A robot's base has a removable cap at each end, and its side walls must line up with the hull's whenever the cap goes back on. This part sits inside the joint, on the flat of the wall between 94 and 173 mm above the floor. Measured from the robot's midplane, the cap's inner face is at 225.2 mm at the joint and leans inward by 1.5 degrees away from it; the hull's inner face is at 224.7. The part stays with the cap and enters the hull as the cap is pushed on by hand, often at a slight angle. It sees only the push of fitting and knocks on the wall. Each cap has one at either side, so 400 are needed a year.

The two inner faces are offset by half a millimetre and one of them leans, so a plain strip would hold the walls out of line. I sinter a small stepped block in PA12, which gets both faces right without tooling, and bond it to the cap.

The bonded half is 19.5 mm long and follows the cap's 1.5 degree lean, with 0.1 mm left for adhesive. The other half steps in by 0.7 mm and slides along the hull with 0.3 mm of play. It guides over 10 mm, and then a 4 mm taper finds the opening when the cap comes in crooked.

A width of 35 mm keeps the wall from tilting about the tongue, and 4 mm of thickness keeps it stiff. The block is symmetric top to bottom, so it is turned over for the other side.

The model, in CadQuery:

```python
"""Cap tongue."""

import math
import cadquery as cq

HULL_SHEET = 2.28
FORMED_BOND = 0.1
BASE_HALF = 229
CLOTH = 2
CAP_DRAFT = 1.5
CAP_WALL = 1.8
TONGUE_W = 35


def make_cap_tongue():
    """Bonded inside an end cap's right wall, it slides into the hull and keeps both flush.

    x counts from the robot's midplane, y from the joint into the hull, and z from the tongue's middle, 117 above the floor.
    """
    cap, hull = BASE_HALF - CLOTH - CAP_WALL - FORMED_BOND, BASE_HALF - CLOTH - HULL_SHEET - 0.3
    far = cap - 20 * math.tan(math.radians(CAP_DRAFT))
    return (
        cq.Workplane("XY")
        .polyline([(far, -20), (cap, -0.5), (hull, -0.5), (hull, 10), (hull - 2, 14), (hull - 4, 14), (hull - 4, -20)])
        .close()
        .extrude(TONGUE_W / 2, both=True)
    )


result = make_cap_tongue()
```
